Please design the carrier for a spring-loaded roller that holds boards down beside a sanding drum. Two per machine, 3,000 a year.

Datum is the roller's axis at rest, at mid-length. The roller is 280 mm long; its fixed rod is 10 mm thick and reaches 167 mm each side, with clips out to 144 mm. The rod must rise 3 mm freely, stay level with its path, and be stopped at both ends of that travel.

The carrier hangs under two cast lugs, 13 mm wide, whose flat undersides are 40 mm above the axis. Their M5 holes are 135 mm each side of the middle and 17 mm away from the drum. The drum is 132 mm across and 260 mm long, with its axis 60 mm to one side and 56 mm up.

Above the rod, 153 mm each side, an M4 adjusting screw must be held. Its spring pushes it up with at most 43 N.

One strip of 3.04 mm S235 with both ends bent down does every job: it bolts to the lugs, holds the screws and guides the rod.

Each cheek has an upright slot 10.4 mm wide. It leaves the rod 0.4 mm sideways and ends so that the rod stops after exactly 3 mm. The cheeks' inner faces are 162 mm out, beyond the clips and the adjusting screws.

Between the ends the strip is only 16 mm wide and set away from the drum, which it clears by 4.8 mm. Past the drum's ends it widens to 36 mm, to reach over the rod and carry the screws.

The weakest place is beside the lug, where the strip is still narrow. There 43 N acts 11.4 mm out: 490 N mm on 24.6 mm³ is 20 MPa. The screw also stands 17 mm to one side of the narrow strip's middle, so once the rod is off its lower stop, 43 N twists the strip with 731 N mm, which is about 17 MPa of shear. Together they amount to about 35 MPa, and S235 yields at 235 MPa.

The sheet holds about four turns of M4 thread, enough for 43 N. These holes are drilled in a jig after bending and tapped, and the piece is zinc-plated.

The part in OpenSCAD (millimetres):

```openscad
/* Yoke. */

$fn = 96;

THICK = 3.04;
RADIUS = 3.2;  // inside the bends
DRUM_D = 130;
ABRASIVE = 1;
PRESS_D = 22;
PRESS_Y = 60;
PRESS_DROP = 1;
PRESS_LIFT = 3;
PRESS_Z = (PRESS_D - DRUM_D) / 2 - ABRASIVE - PRESS_DROP;
YOKE_X = 162;
YOKE_SCREW = [135, 77];
LUG_H = 16;
SPRING_X = 153;
JOURNAL_D = 10;
ROD_D = JOURNAL_D - 0.04;

top = -LUG_H - PRESS_Z;
inner = -11;
screw_x = YOKE_SCREW[0];
screw_y = YOKE_SCREW[1] - PRESS_Y;
outer = screw_y + 8;
low = -JOURNAL_D / 2 - 3.2;
play = 0.2;
eps = 0.01;

module rounded(r) {
    offset(r) offset(delta = -r) children();
}

// Front view of a bend, running on below the cheeks
module bend(x, z, r) {
    rounded(r)
        translate([-x, low - 2 * r])
            square([2 * x, z - low + 2 * r]);
}

// Extrudes a side view, drawn in y and z, through both cheeks
module across() {
    rotate([90, 0, 90])
        linear_extrude(2 * (YOKE_X + THICK + 1), center = true)
            children();
}

// Bent strip with a cheek at each end
module strip() {
    intersection() {
        translate([0, outer + 1, 0])
            rotate([90, 0, 0])
                linear_extrude(outer - inner + 2)
                    difference() {
                        bend(YOKE_X + THICK, top, RADIUS + THICK);
                        bend(YOKE_X, top - THICK, RADIUS);
                    }
        across()
            rounded(5)
                translate([inner, low])
                    square([outer - inner, top - low + 10]);
    }
}

// Recess on the drum's side, between the strip's wide ends
module recess() {
    x = SPRING_X - 6;
    r = 2;  // at the mouth
    translate([0, 0, top - THICK - 1])
        linear_extrude(THICK + 2) {
            rounded(3)
                translate([-x, inner - 6])
                    square([2 * x, screw_y - 8 - inner + 6]);
            for (side = [0, 1])
                mirror([side, 0])
                    difference() {
                        translate([x - eps, inner - eps])
                            square([r + eps, r + eps]);
                        translate([x + r, inner + r])
                            circle(r);
                    }
        }
}

module hole(x, y, d) {
    translate([x, y, top - THICK - 1])
        cylinder(d = d, h = THICK + 2);
}

// Slots for the rod, through both cheeks
module slots() {
    across()
        translate([0, PRESS_LIFT / 2])
            hull()
                for (side = [-1, 1])
                    translate([0, side * (PRESS_LIFT - 2 * play) / 2])
                        circle(d = ROD_D + 2 * play);
}

difference() {
    strip();
    recess();

    // Holes for the screws into the cast lugs, and tapped holes for the adjusting screws
    for (side = [-1, 1]) {
        hole(side * screw_x, screw_y, 5.5);
        hole(side * SPRING_X, 0, 4);
    }

    slots();
}
```
